An instrument's display tilts up from a sheet-metal panel and stays where it is put. It hangs between two equal lugs. Design the lug.

- Hinge pin: a slotted spring pin of 3 mm, fixed in the lug and turning in the display's case. Its axis is 9 mm above the panel's face.
- A wave washer between case and lug gives the friction. It pushes the lug outward with 60 N, along the pin.
- Across the hinge, the lug has 7 mm from the washer to the case's outer side, and should end flush there.
- The case has a flat end face, 7 mm from the pin's axis. It swings over the lug as the display tilts by 28°.
- The panel is 1.75 mm thick with its film, and can be reached from behind. Nothing may show in front.
- The lug is in plain view, beside a painted case.
- Quantity: 400 a year.

A steady 60 N pushes on this lug at the height of the pin, 9 mm up. The moment at its foot is 540 N mm. With a foot of 12 x 7 mm the stress is 540 × 6 / (12 × 7²) = 5.5 MPa, which PA12 bears. At 400 a year I print it from powder, without a mould, and paint it to match the case.

The top is rounded with 5.5 mm. No point there is more than 6.2 mm from the pin's axis, and the case's end face passes at 7 mm. A square top would reach 8.5 mm and jam the display.

One 2.9 mm screw holds the lug from behind, in a pilot hole of 2.3 mm. The washer tries to tip the lug over its edge, 3.5 mm from the screw, so the screw is pulled with 540 / 3.5 = 154 N. Over 2.4 mm of full thread that is about 7 MPa in shear. The hole is 6 mm deep and ends 1.5 mm below the pin.

The pin's hole is 3 mm, so that the spring pin grips in it.

The model, in CadQuery:

```python
"""Display lug."""

import cadquery as cq

PILOTS = {2.2: 1.7, 2.9: 2.3}  # thread-forming screw -> its hole in plastics
DISPLAY_HINGE = (37, 9)


def make_display_lug():
    z = DISPLAY_HINGE[1]
    return (
        cq.Workplane("XY")
        .box(7, 12, z + 6, centered=(True, True, False))
        .edges("|X and >Z")
        .fillet(5.5)
        .copyWorkplane(cq.Workplane("YZ", origin=(-3.5, 0, z)))
        .circle(3 / 2)
        .cutBlind(7)
        .copyWorkplane(cq.Workplane("XY", origin=(0, -1, 0)))
        .circle(PILOTS[2.9] / 2)
        .cutBlind(6)
    )


result = make_display_lug()
```
